Solder joints and pins of a servo's circuit board end 1.6 mm above an aluminium floor, and at 8.4 V and up to 4.5 A a loose strand or solder ball must not short them to it. The floor is 39.4 x 17.2 mm, measured from its middle, with corners cut off at x + y = 21.6 and rounded to 3.2 mm; at one end a rubber grommet's flange lies 0.2 mm above floor level. The barrier must stay in place through shocks and motor heat, goes in by hand, and is needed 10,000 times a year.

A flat barrier is enough here, so this is self-adhesive polyester strip cut on a steel-rule die. The adhesive holds it through shocks without clips or screws.

It is 0.2 mm thick. That fills the step up to the grommet's flange exactly, so the flange isn't lifted, and it leaves about 1.4 mm of air under the lowest pin.

The outline follows the floor with a gap of 0.4 mm all round, which gives 38.6 x 16.4 mm. The gap lets an assembler lay it down by eye without an edge climbing the wall. The slanted corners keep the same gap, with a radius of 2.8 mm. The outline is symmetrical end to end and side to side, so it can go in either way round, and it has no holes, since nothing passes through the floor inside it.

CAD program (CadQuery, mm):

```python
"""Insulating sheet."""

import math
import cadquery as cq

ROOM_CORNER = 3.2
FLOOR_ROOM = (19.7, 8.6, 21.6)
SHEET_T, SHEET_GAP = 0.2, 0.4


def room_corners(size, grow=0):
    x, y, corner = size[0] + grow, size[1] + grow, size[2] + grow * math.sqrt(2)
    half = [(x, x - corner), (x, corner - x), (corner - y, y), (y - corner, y)]
    return half + [(-u, -v) for u, v in half]


def room(size, height, grow=0):
    """An oblong with slanted, rounded corners; grow moves its edges outward, or inward if negative."""
    return (
        cq.Workplane("XY")
        .polyline(room_corners(size, grow))
        .close()
        .extrude(height)
        .edges("|Z")
        .fillet(ROOM_CORNER + grow)
    )


result = room(FLOOR_ROOM, SHEET_T, -SHEET_GAP)
```
